The last pinion of a servo drives the output wheel and carries the whole stall load: 0.66 N m, reversing, at up to 200 rpm in grease.

Zero is the face on which it rests, the end of another gear on the same 1.99 mm pin. The output wheel has 42 teeth, module 0.4, 20 degrees, shift -0.3, case-hardened, from 0 to 4.2 mm, with its axis 11.0 mm away. A hardened steel wheel 2.2 mm thick must be fixed to this part with its underside at 4.7 mm; its hole is broached to suit. Above, a bush face at 7.55 mm limits the stack. The carried wheel must not rub on it, and the stack needs about 0.25 mm of end play.

Note for whoever takes this on: our shop cannot grind holes under 3 mm. 200,000 a year.

Centres of 11.0 mm at module 0.4 make 55 teeth in all, so the pinion has 13. A profile shift of +0.3 limits undercut and thickens the roots. The teeth carry 660 / 2.6 = 254 N, so I choose 42CrMo4 hardened to 50 HRC.

The full teeth are 4.7 mm long, a little more than the output wheel's face, and their upper end is the shoulder for the carried wheel. Above it the teeth continue as a stub 2.6 mm long, 5.5 mm across. The stub's teeth carry the torque into the wheel, and its tips are ground after hardening so the press is known. It stands 0.4 mm above the wheel, so only the stub can touch the bush. The total of 7.3 mm leaves 0.25 mm of end play.

The bore is reamed to 2.03 mm before hardening and stays so, as it cannot be ground. 0.04 mm on the pin allows for that. About 1.2 mm of steel remains round it.

The model, in CadQuery:

```python
"""Third pinion, drawn upside down: z = 0 is the stub's end, and the face on which the pinion rests is at z = 7.3."""

import math
import cadquery as cq

GEAR_CHAMFER = 0.1


class Teeth:
    def __init__(self, module, count, shift, face, thinning, chamfer=GEAR_CHAMFER):
        self.module, self.count, self.shift = module, count, shift
        self.face, self.thinning, self.chamfer = face, thinning, chamfer


PRESSURE_ANGLE, SHIFT = 20, 0.3
SLOW = 0.015
WHEEL_3 = Teeth(0.3, 48, -SHIFT, 2.2, SLOW)
PINION_3 = Teeth(0.4, 13, SHIFT, 4.7, SLOW)
PROUD = 0.1  # a thrust face, above what surrounds it
STUB_PRESS = 0.015  # the stub's teeth carry the torque, so the press is light and leaves the pinion's bore free on its pin


class Stub:
    def __init__(self, d, pilot_d, length, tip_press=STUB_PRESS, flank_press=STUB_PRESS):
        self.d, self.pilot_d, self.length = d, pilot_d, length
        self.tip_press, self.flank_press = tip_press, flank_press


STUB_3 = Stub(5.5, 4.7, WHEEL_3.face + 4 * PROUD, 0.02, -0.02)  # hard in hard: tight on its ground tips only, and keyed by its flanks


def tip_d(teeth):
    return teeth.module * (teeth.count + 2 + 2 * teeth.shift)


def root_d(teeth):
    return teeth.module * (teeth.count - 2.5 + 2 * teeth.shift)


PINION_BORE_D = 2.03  # 0.03 of play is left after pressing; the hardened pinions stay as reamed, since no wheel here grinds a bore under 3


def polar(radius, angle):
    return radius * math.cos(angle), radius * math.sin(angle)


def half_tooth(teeth, radius):
    """Half the angle that an involute tooth takes at that radius."""
    alpha, pitch_r = math.radians(PRESSURE_ANGLE), teeth.module * teeth.count / 2
    thickness = teeth.module * (math.pi / 2 + 2 * teeth.shift * math.tan(alpha)) - teeth.thinning
    roll = math.acos(min(pitch_r * math.cos(alpha) / radius, 1))
    return thickness / 2 / pitch_r + (math.tan(alpha) - alpha) - (math.tan(roll) - roll)


def tooth_gaps(teeth, length):
    """The gaps that the hob cuts; a tooth stands on +x."""
    root, tip = root_d(teeth) / 2, tip_d(teeth) / 2 + 0.02
    base = teeth.module * teeth.count / 2 * math.cos(math.radians(PRESSURE_ANGLE))
    pitch = 2 * math.pi / teeth.count
    radii = (root, base, (base + tip) / 2, tip)
    left = [polar(r, half_tooth(teeth, r)) for r in radii]
    right = [polar(r, pitch - half_tooth(teeth, r)) for r in radii]
    gap = (
        cq.Workplane("XY")
        .moveTo(*left[0])
        .lineTo(*left[1])
        .threePointArc(left[2], left[3])
        .lineTo(*polar(tip + teeth.module, pitch / 2))
        .lineTo(*right[3])
        .threePointArc(right[2], right[1])
        .lineTo(*right[0])
        .threePointArc(polar(root, pitch / 2), left[0])
        .close()
        .extrude(length)
        .val()
    )
    return cq.Workplane("XY").polarArray(0, 0, 360, teeth.count).eachpoint(lambda loc: gap.moved(loc))


def pinion_blank(pinion, stub):
    """Section of a pinion's outside, from the stub's end."""
    c, stub_r, tip_r, length = GEAR_CHAMFER, stub.d / 2, tip_d(pinion) / 2, stub.length + pinion.face
    return [(stub_r - 2 * c, 0), (stub_r, 2 * c), (stub_r, stub.length), (tip_r, stub.length), (tip_r, length - pinion.chamfer), (tip_r - pinion.chamfer, length)]


pinion = PINION_3
stub = STUB_3

length = stub.length + pinion.face
bore_r = PINION_BORE_D / 2
result = (
    cq.Workplane("XZ")
    .polyline([(bore_r, 0), *pinion_blank(pinion, stub), (bore_r, length)])
    .close()
    .revolve(360, (0, 0, 0), (0, 1, 0))
    .edges(cq.selectors.RadiusNthSelector(0))
    .chamfer(GEAR_CHAMFER)
    .cut(tooth_gaps(pinion, length))
)
```
